A coolant socket needs a fixed centre post for its valve. Take the post's front face as zero.

A sprung sleeve with a 7.24 mm bore closes round the front end, flush with it, and moves back up to 11 mm to open. A 4.5 × 1.5 mm O-ring on the post seals that bore. When open, 6.4 l/min of water-glycol passes between post and sleeve. A spring of 8.8 mm bore surrounds the rear.

The post is carried at the back by a plate 1 mm thick with a 2.2 mm hole. The plate's front face is at 32.2 mm, and there is 10 mm of depth free behind it. The plate can sit 0.1 mm off the sleeve's axis, and the post must still run true in the sleeve.

Loads: 85 N forwards at 20.7 bar; 42 N backwards when the plug's valve presses on the front face. We build 50,000 a year.

The post must seal at one end, take up little room in the flow, and find its own centre. It is turned from stainless 316 bar, and its tail is riveted over the plate.

The head is 7.18 mm across, 0.06 mm under the sleeve's bore. A groove with a 4.7 mm root gives the O-ring 15% squeeze. Behind the head a 45° cone leads down to a 3.2 mm rod, which leaves 33 mm² of passage inside the sleeve.

A shoulder stops 0.06 mm short of the plate, and the tail is 2 mm in the 2.2 mm hole. The post can therefore shift 0.1 mm and rock a little, so the sleeve centres it. The riveted head, 3.4 mm across and 0.7 mm thick, holds it against the forward load; the tail sees 85/3.14 = 27 MPa.

The part in CadQuery (millimetres):

```python
"""Valve stem: the post. Z runs back from the socket's mouth, so the post's front face
is at 16.8, and the front of the spider, the plate that carries the post, is at 49."""

from math import radians, tan
import cadquery as cq

VALVE_D = 7.24
RUNNING = 0.06
EDGE = 0.3
BREAK = 0.1
HEAD_D = VALVE_D - RUNNING
BODY_L = 49
FACE_AT = 16.8
STEM_HEAD_L, ROD_D = 3.8, 3.2
RIVET_D, RIVET_HEAD_D, RIVET_HEAD_L = 2, 3.4, 0.7  # a shoulder rivet: the stem rocks in the spider and centres itself
SPIDER_T = 1
FLOOR_AT = BODY_L + SPIDER_T
VALVE_GROOVE = (4.7, 1.4, 1.8)


def run(d0, d1, angle=45):
    """Length of a cone between two diameters, at an angle to its axis."""
    return abs(d1 - d0) / 2 / tan(radians(angle))


STEM_END = BODY_L - RUNNING
STEM = [
    (HEAD_D - 2 * BREAK, FACE_AT), (HEAD_D, FACE_AT + BREAK), (HEAD_D, FACE_AT + STEM_HEAD_L),
    (ROD_D, FACE_AT + STEM_HEAD_L + run(ROD_D, HEAD_D)), (ROD_D, STEM_END), (RIVET_D, STEM_END)]
RIVET_HEAD = [(RIVET_D, FLOOR_AT), (RIVET_HEAD_D, FLOOR_AT), (RIVET_HEAD_D, FLOOR_AT + RIVET_HEAD_L), (0, FLOOR_AT + RIVET_HEAD_L)]


def groove(root, start, width, mouth):
    """Ring that cuts a groove, its start measured from the face of the head."""
    return (
        cq.Workplane("XY", origin=(0, 0, FACE_AT + start))
        .circle(mouth / 2)
        .circle(root / 2)
        .extrude(width)
    )


stem = (
    cq.Workplane("XZ")
    .polyline([(d / 2, z) for d, z in [(0, FACE_AT), *STEM, *RIVET_HEAD]])
    .close()
    .revolve(360, (0, 0, 0), (0, 1, 0))
    .faces(">Z")
    .edges()
    .fillet(EDGE)
    .cut(groove(*VALVE_GROOVE, VALVE_D))
)

result = stem
```
